The fork of a robot gripper has five aluminium bars under a thin deck. At the rear, their square ends and the end of a pneumatic cylinder between them lie open at hand height. This part closes that end so that sleeves, hoses and paper don't catch.

- The bar ends and the deck's rear edge lie in one upright plane. The cylinder's end stops 2 mm short of it, and reaches from 1 to 29 mm below the bars' tops. Each bar is 16 mm wide and 30 mm high, and they stand 97 mm apart.
- The deck on top of them is 5 mm thick and reaches from 8 mm outside the first bar's middle to 12 mm outside the last one's.
- Each bar end has an M5 thread in its middle, 7 mm below the bar's top.
- No working load, only knocks by hand.
- It hangs on a robot arm, so keep it light.

Quantity: 200 a year.

With no load to carry, this is a flat strip, as thin as stays straight over 408 mm. I choose 3 mm aluminium, laser-cut; at 408 × 37 × 3 mm it weighs about 0.12 kg.

Its length matches the deck's. The top edge is flush with the deck's upper face, so there is no step for a sheet to catch on. From there it covers the 5 mm deck and the 30 mm bars and ends 2 mm below them, which hides their lower corners.

Four 5.5 mm holes lie 12 mm below the top edge, which is the deck's 5 mm plus 7 mm into the bars. They use the threads of four bars, 97 mm apart. Low, rounded screw heads suit a face that hands touch.

The corners have a 1.5 mm radius. A bent-down edge on the deck would save the screws, but the deck could then no longer be cut as a simple flat plate.

CAD program (CadQuery, mm):

```python
"""Deck skirt, drawn lying flat: x runs from the first bar to the last, y is up, and z = 0 is the face against the bar ends.

In x and y the origin is the gripper's: 346 mm above the deck's upper face, and 310 mm from the first bar's middle toward the last.
"""

import cadquery as cq

CLEAR = {3: 3.4, 4: 4.5, 5: 5.5, 6: 6.6, 8: 9, 10: 11, 12: 13.5, 16: 17.5}

DECK_Z = -346
TINE_X, TINE, DECK_T = [-310 + 97 * k for k in range(5)], (16, 30), 5
DECK_X = (TINE_X[0] - TINE[0] / 2, TINE_X[-1] + 12)
SKIRT_T = 3
TINE_Z = DECK_Z - DECK_T
TINE_END_THREAD = (0, -7)
SKIRT_HOLES = [(x, TINE_Z + TINE_END_THREAD[1]) for x in TINE_X[1:]]

SKIRT_Y = (TINE_Z - TINE[1] - 2, DECK_Z)

skirt = (
    cq.Workplane("XY")
    .center(sum(DECK_X) / 2, sum(SKIRT_Y) / 2)
    .rect(DECK_X[1] - DECK_X[0], SKIRT_Y[1] - SKIRT_Y[0])
    .extrude(SKIRT_T)
    .edges("|Z")
    .fillet(1.5)
)
holes = cq.Workplane("XY").pushPoints(SKIRT_HOLES).circle(CLEAR[5] / 2).extrude(SKIRT_T)

result = skirt.cut(holes)
```
